- Front cover of a compressor cabinet, 680 mm wide. It carries the instruments and closes a box of live switchgear. 400 a year.
- Datum: centre plane, front face, deck height.
- Room: from the base's foot at -51 to the lid's rim at 839. Posts 550 mm apart inside rise past its top.
- It swings 90° about a vertical axis 330 left and 12 behind the face. The left door's edge starts 32 behind the face.
- Separate pieces are welded to its inside: two hinge eyes in the left corner, the lug of the stay that stops it at 90°, and the stud for its earth wire.
- Held by M6 screws into the base, 230 to each side at -34.5, and by the tips of two M6 lid screws, 230 to each side, 19.5 behind the face, ending at 826. The welded cage's height varies.
- Instruments at height 751: gauge body 63 in diameter at -224; controller, cut-out 163 x 94, at -80.5; isolator handle at +237, neck 22 with a 3 mm key on top, turned with 1 N·m.

The panel must open like a door yet be held like a cover. It is 1.5 mm DC01, laser cut, with three folded flanges, and powder coated.

- **Height:** 879 mm. Its top stays 4 mm under the lid's rim, so it swings out with the lid in place once the four screws are out.
- **Side flanges:** 27 mm deep. In opening, the left one's rear corner sweeps to 12 + √(10² + 15²) = 30 mm behind the face and passes the door's edge at 32. A 30 mm flange would sweep to 32.6 and strike it.
- **Top flange:** 544 mm long, to pass between the posts. The lid screws' tips stand in its two slots and pin it.
- **Lower slots:** upright, 9.6 x 6.6 mm, so an M6 screw can sit 1.8 mm higher or lower as the cage demands.
- **Instruments:** a 64 mm hole, the controller's cut-out, and a 22.5 mm hole with a 3.2 mm notch, which stops the isolator handle's body from turning.

CAD program (CadQuery, mm):

```python
"""Front panel. It hangs on its hinges, and its top flange swings clear under the lid's rim; the tips of the front lid screws stand in its slots.
z = 0 lies at the panel's mid-height, 395.5 above the deck. The pieces welded to its inside are not drawn here."""

import cadquery as cq

SIDES = (1, -1)
CLEAR = {4: 4.5, 6: 6.6, 8: 9, 10: 11, 12: 14}
CAB_W = 680
PANEL_T = 1.5
CAB_D = 1080
MID_Y = CAB_D / 2
PANEL_Z0 = 676
PANEL_Z1 = 1555
PANEL_RIM = 30
PANEL_H, PANEL_Z = PANEL_Z1 - PANEL_Z0, (PANEL_Z0 + PANEL_Z1) / 2
FRAME_W = 620
FRAME_D = CAB_D - 2 * PANEL_T
FRAME_T = 2
SCREW_X, PANEL_SCREW_Z = 230, 685.5
POST_W = 35
POSTS = [(s, e) for e in SIDES for s in SIDES]  # right or left, front or rear
RAIL_L = FRAME_W - 2 * POST_W
RAIL_HOLE = 14
END_RAIL_Y = FRAME_D / 2 - 2 * FRAME_T  # from the middle, clear of the posts' bends
LID_SCREWS = [(s * SCREW_X, MID_Y - e * (END_RAIL_Y - RAIL_HOLE)) for s, e in POSTS]
PANEL_SLOT = 9.6
LOCK_HOLE = 22.5
FRONT_RIM = 27
GAUGE_AT, CONTROL_AT, ISOLATOR_AT = ((x, 1471 - PANEL_Z) for x in (-224, -80.5, 237))
GAUGE_HOLE, CONTROL_CUTOUT = 64, (163, 94)
NOTCH_W, NOTCH_REACH = 3.2, 24.1 - LOCK_HOLE / 2  # 22 hole, IEC 60947-5-1


def end_panel(rim):
    """Face on y = 0, flanges toward +y. The lid screws hold its top flange; the slots below take up the cage's height."""
    top, bend, top_flange = PANEL_H / 2, 2 * PANEL_T, RAIL_L - 6

    # Face and side flanges
    inside = (
        cq.Workplane("XY", origin=(0, PANEL_T, 0))
        .box(CAB_W - 2 * PANEL_T, rim, PANEL_H, centered=(True, False, True))
        .edges("|Z and <Y")
        .fillet(PANEL_T)
    )
    body = (
        cq.Workplane("XY")
        .box(CAB_W, rim, PANEL_H, centered=(True, False, True))
        .edges("|Z and <Y")
        .fillet(bend)
        .cut(inside)
    )
    body = body.cut(
        cq.Workplane("XY", origin=(0, 0, top - bend - 1))
        .box(top_flange + 2 * bend, PANEL_T, bend + 1, centered=(True, False, False))
    )

    # Top flange
    inside = (
        cq.Workplane("XY", origin=(0, PANEL_T, top - 2 * bend))
        .box(top_flange, PANEL_RIM, 2 * bend - PANEL_T, centered=(True, False, False))
        .edges("|X and <Y and >Z")
        .fillet(PANEL_T)
    )
    flange = (
        cq.Workplane("XY", origin=(0, 0, top - 2 * bend))
        .box(top_flange, PANEL_RIM, 2 * bend, centered=(True, False, False))
        .edges("|X and <Y and >Z")
        .fillet(bend)
        .cut(inside)
    )

    slots = (
        cq.Workplane("XZ")
        .pushPoints([(s * SCREW_X, PANEL_SCREW_Z - PANEL_Z) for s in SIDES])
        .slot2D(PANEL_SLOT, CLEAR[6], 90)
        .extrude(-PANEL_T)
    )
    return body.union(flange).cut(slots)


def instrument_holes(body):
    """Gauge, controller and isolator, through the face."""
    gauge = cq.Workplane("XZ").center(*GAUGE_AT).circle(GAUGE_HOLE / 2).extrude(-PANEL_T)
    isolator = cq.Workplane("XZ").center(*ISOLATOR_AT).circle(LOCK_HOLE / 2).extrude(-PANEL_T)
    notch = (
        cq.Workplane("XZ")
        .center(ISOLATOR_AT[0], ISOLATOR_AT[1] + NOTCH_REACH / 2)
        .rect(NOTCH_W, NOTCH_REACH)
        .extrude(-PANEL_T)
    )
    control = (
        cq.Workplane("XZ")
        .center(*CONTROL_AT)
        .rect(*CONTROL_CUTOUT)
        .extrude(-PANEL_T)
        .edges("|Y")
        .fillet(2)
    )
    return body.cut(gauge).cut(isolator).cut(notch).cut(control)


lid_slots = (
    cq.Workplane("XY", origin=(0, 0, PANEL_H / 2))
    .pushPoints(LID_SCREWS[:2])
    .slot2D(PANEL_SLOT, CLEAR[6])
    .extrude(-PANEL_T)
)
panel = end_panel(FRONT_RIM).cut(lid_slots)
result = instrument_holes(panel)
```
